- Keeps a laser mirror seated in its holder, and comes out when the mirror is cleaned.
- Mirror: 25 mm across, 3 mm thick, pressed on its back against a lip.
- Holder: aluminium, with a thread 26 x 0.75 mm open to the back. The mirror's back lies 3.5 mm below the holder's rear face.
- Room behind the holder: 2 mm, up to a post. A 28 mm hole through the post, in line with the mirror, lets the key in and the part and the mirror out.
- The holder warms in use and the machine shakes, and the mirror must not shift.
- A flat two-pronged key turns the part from behind.
- 1,500 a year.

The mirror needs even pressure round its edge, and the part must come out without disturbing the holder. A threaded ring does both. It is turned from 6061-T6 bar, threaded and parted off. The holder is aluminium too, so the thread keeps its fit as both warm up.

The ring is 4.5 mm high. Screwed down on the mirror, 3.5 mm lies in the holder and 1 mm stands out, half of the room behind. After the 0.5 mm chamfer, 3 mm of thread engages, which is four turns at 0.75 mm pitch.

The key's slot is 2 mm wide and 1 mm deep across the rear face. It lies wholly in the part that stands out, so the key never touches the holder's thread.

The bore is 20 mm. With the chamfer, that leaves a pressing face 2.5 mm wide on the mirror's rim. The slot is milled, and the ring is anodised.

The part in build123d (millimetres):

```python
"""Mirror ring."""

from build123d import *

CUT = Mode.SUBTRACT


def span(size, middle=0):
    return middle - size / 2, middle + size / 2


def block(x, y, z, mode=Mode.ADD):
    with Locations((min(x), min(y), min(z))):
        Box(abs(x[1] - x[0]), abs(y[1] - y[0]), abs(z[1] - z[0]), align=Align.MIN, mode=mode)


def turned(profile, mode=Mode.ADD):
    """A body of revolution about z, from (radius, z) points."""
    with BuildSketch(Plane.XZ) as half:
        with BuildLine():
            Polyline(*profile, close=True)
        make_face()
    revolve(half.sketch, Axis.Z, mode=mode)


MIRROR_RING = [(10, 0), (12.5, 0), (13, 0.5), (13, 4), (12.5, 4.5), (10, 4.5)]
KEY_SLOT = (2, 1)
profile = MIRROR_RING

with BuildPart() as p:
    turned(profile)
    block(span(30), span(KEY_SLOT[0]), (profile[-1][1] - KEY_SLOT[1], profile[-1][1]), CUT)

result = p.part
```
